The connector plate at the back of a robot's base has a spare opening, for a fieldbus socket that some users add later. Until then something has to close it.

- Opening: 24 mm, round, in a flat steel plate 4 mm thick.
- Fixing points: four M4 threads through the plate, on a 32 mm square about the opening's centre.
- Room on the outer face: 60 × 60 mm about the same centre.
- No screw may stand out behind the plate, where leads lie.
- Removable with a hand tool, and fit to be put back.
- Factory air with some coolant mist; no pressure or load. The robot is rated IP54, so dust and splashes must stay out here too.
- Quantity: 1,500 a year.

This is a flat cover with no load, so it is laser-cut from 2 mm mild steel and zinc-plated against the mist. No bend or forming is needed.

I make it 44 mm square. That overlaps the 24 mm opening by 10 mm on every side and leaves 6 mm from each hole's centre to the edge. The corners are rounded to 4 mm for the fingers. Four 4.5 mm holes match the M4 threads.

Steel lying bare on steel would miss IP54, since splashes can creep through such a joint to the leads. So the cover goes on over a flat NBR gasket, a separate piece 0.5 mm thick, with the cover's outline and four holes and a 24 mm opening.

The thickness also suits the screws: an M4 × 6 passes through 2 mm of cover and 0.5 mm of gasket, and has at least 3.5 mm of thread in the 4 mm of plate. It ends up to 0.5 mm inside the plate's rear face, so it can't chafe a lead.

The model, in FreeCAD:

```python
"""Fieldbus blank."""

import FreeCAD as App
import Part
from FreeCAD import Vector


def grid(us, vs):
    return [(u, v) for u in us for v in vs]


CLEAR = {3: 3.4, 4: 4.5, 5: 5.5, 6: 6.6, 8: 9, 10: 11, 12: 13.5, 16: 17.5, 20: 22}  # ISO 273
FLOOR_T = 2

BLANK_SPOTS = grid((-16, 16), (-16, 16))

# it lies on an NBR gasket, 0.5 thick, with the same outline and holes and a 24 opening
panel = Part.makeBox(44, 44, FLOOR_T, Vector(-22, -22, 0))
panel = panel.makeFillet(4, [e for e in panel.Edges if e.BoundBox.ZLength > FLOOR_T / 2])

openings = [Part.makeCylinder(CLEAR[4] / 2, FLOOR_T, Vector(u, v, 0)) for u, v in BLANK_SPOTS]

result = panel.cut(openings)
Part.show(result)
```
